At the tail of an unmanned aircraft's body, upper and lower skins meet in a thin wedge with a notch 38.3 mm wide, and this part joins the skins ahead of the notch and holds a removable end fitting, 38 mm wide, by one M3 screw that reaches 6 mm in from behind. Measured from the notch's front edge and the chord plane, the skins' inner faces lie at +2.1 and -4.2 mm at the edge and at +5.1 and -10.0 mm at 24 mm forward; the screw's axis is at -1.0 mm, and the notch's corners have a 3.2 mm radius that the square-ended fitting must clear. It sees only handling knocks, from -20 to +55 °C, and 40 are needed a year.

The part is a wedge with two curved faces, and 40 a year don't pay for a mould, so I print it in PA12 powder. Both faces follow the skins with 0.15 mm left for glue. It is 50 mm wide and reaches 24 mm forward, which gives nearly 6 mm of bond beyond each side of the notch.

A tongue 31.6 mm wide stands 2.35 mm back into the notch. It carries the fitting's face far enough aft for its square ends to just clear the rounded corners.

The screw goes straight into the plastic: a 2.5 mm hole, 8 mm deep, is tapped M3 after printing, with a bottoming tap so that the thread is full for the screw's 6 mm. A melted-in M3 insert would need a 4 mm hole. The wedge is only about 5 mm thick at the hole's mouth, so the thinnest wall there would be about 0.4 mm. That is too thin: PA12 powder needs about 0.8 mm, and the insert, whose knurl is wider than its hole, would bulge or split the tongue, which has no skin over it. The 2.5 mm hole leaves about 1.15 mm at the mouth, of which 0.9 mm lies outside the thread, and 6 mm of thread in the plastic is enough for a screw that only holds a cover piece.

The model, in FreeCAD:

```python
"""Tail block.

x runs to the right from the centreline, y forward, and z up from the chord plane; the notch's front edge lies at y = -730.85.
"""

import math
import FreeCAD as App
import Part
from FreeCAD import Vector

FORE = Vector(0, 1, 0)
TOP, BELLY = 1, -1
ROWS = [(0, 3, -747, 56, 66), (160, -10, -727, 52, 59), (316, -47, -668, 42, 42), (440, -87, -611, 34, 31), (560, -131, -556, 28, 23),
        (680, -179, -522, 23, 17.5), (780, -221, -514, 20, 14.5), (900, -272, -528, 17.5, 12), (1030, -328, -557, 16, 10.7),
        (1170, -388, -602, 15, 10), (1750, -638, -830, 13.5, 9)]
HALF_SPAN, ROOT = ROWS[-1][0], ROWS[2][0]
REFLEX = 0.05  # the mean line dips behind mid-chord and rises again
WASHOUT = 7  # drop of the tip's leading edge, 2 degrees
SKIN = 1.4
SEAM = 0.12  # glue line between upper and lower skin
GLUE = 0.15  # glue line between a skin and what is bonded to it
TRIM_R = 3.2  # inside corners of the skins' cut-outs
TAIL_W = 38
TAIL_L = 16


def slopes(column):
    """Slopes of a cubic spline through one column of ROWS: level at the centreline, and straight along the outer panel."""
    x, v = [r[0] for r in ROWS], [r[column] for r in ROWS]
    steps = [b - a for a, b in zip(x, x[1:])]
    rates = [(b - a) / h for a, b, h in zip(v, v[1:], steps)]
    out = [0, *rates[1:], rates[-1]]
    for _ in range(40):
        for k in range(1, len(ROWS) - 2):
            share = steps[k] / (steps[k - 1] + steps[k])
            out[k] = (share * (3 * rates[k - 1] - out[k - 1]) + (1 - share) * (3 * rates[k] - out[k + 1])) / 2
    return out


SLOPES = {column: slopes(column) for column in range(1, 5)}


def row(x):
    """Leading edge, trailing edge, height and depth at x."""
    k = min(sum(r[0] <= abs(x) for r in ROWS), len(ROWS) - 1) - 1
    a, b = ROWS[k], ROWS[k + 1]
    h = b[0] - a[0]
    t = (abs(x) - a[0]) / h
    return [(1 + 2 * t) * (1 - t) ** 2 * a[c] + t * (1 - t) ** 2 * h * SLOPES[c][k] + t * t * (3 - 2 * t) * b[c] + t * t * (t - 1) * h * SLOPES[c][k + 1] for c in range(1, 5)]


def aerofoil(x, w, side):
    """y and z of the skin's inner face at x; w is the root of the share of the chord."""
    front, back, height, depth = row(x)
    chord, u = front - SKIN - back, w * w
    full = 2.969 * w - 1.26 * u - 3.516 * u ** 2 + 2.843 * u ** 3 - 1.036 * u ** 4
    drop = WASHOUT * (max(abs(x) - ROOT, 0) / (HALF_SPAN - ROOT)) * (1 - u)
    return back + chord * (1 - u), side * (((height if side == TOP else depth) - SKIN) * full + SEAM / 2) - REFLEX * chord * u * u * (1 - u) - drop


def level(x, y, side, out=0):
    """Height at x, y of the surface that lies so far outside the skin's inner face."""
    front, back = row(x)[:2]
    w = math.sqrt(max(front - SKIN - y, 1e-4) / (front - SKIN - back))
    a, b = aerofoil(x, w - 1e-5, side), aerofoil(x, w + 1e-5, side)
    return aerofoil(x, w, side)[1] + side * out * math.hypot(1, (b[1] - a[1]) / (b[0] - a[0]))


def spread(a, b, count):
    return [a + (b - a) * k / count for k in range(count + 1)]


def spline(points):
    curve = Part.BSplineCurve()
    curve.interpolate(Points=points, Parameters=[float(k) for k in range(len(points))])
    return curve.toShape()


def between(a, b):
    """Curves through two rows of points, with their ends joined."""
    return Part.Wire([spline(a), Part.LineSegment(a[-1], b[-1]).toShape(), spline(b), Part.LineSegment(b[0], a[0]).toShape()])


def layer(box, side, inner):
    """Over the box (left, right, rear, front): all that lies beyond a surface along the skin."""
    def curve(x, shift=0):
        return [Vector(x, y, level(x, y, side, inner) + shift) for y in spread(box[2], box[3], 10)]
    return Part.makeLoft([between(curve(x), curve(x, 60 * side)) for x in spread(box[0], box[1], 6)], True)


def grown(box, by):
    return (box[0] - by, box[1] + by, box[2] - by, box[3] + by)


def brick(xs, ys, zs):
    """A box between two values on each axis."""
    return Part.makeBox(xs[1] - xs[0], ys[1] - ys[0], zs[1] - zs[0], Vector(xs[0], ys[0], zs[0]))


def tail_y():
    return ROWS[0][2] + TAIL_L


def tail_z():
    return (level(0, tail_y(), TOP) + level(0, tail_y(), BELLY)) / 2


box = (-25, 25, tail_y() + GLUE, tail_y() + 24)
block = brick(box[:2], box[2:], (-20, 20))
block = block.fuse(brick((TRIM_R - TAIL_W / 2, TAIL_W / 2 - TRIM_R), (tail_y() - TRIM_R + 1, box[2]), (-20, 20))).removeSplitter()
for side in (TOP, BELLY):
    block = block.cut(layer(grown(box, 5), side, -GLUE))
block = block.cut(Part.makeCylinder(2.5 / 2, 8, Vector(0, tail_y() - TRIM_R + 1, tail_z()), FORE))  # tapped M3 after printing

result = block
Part.show(result)
```
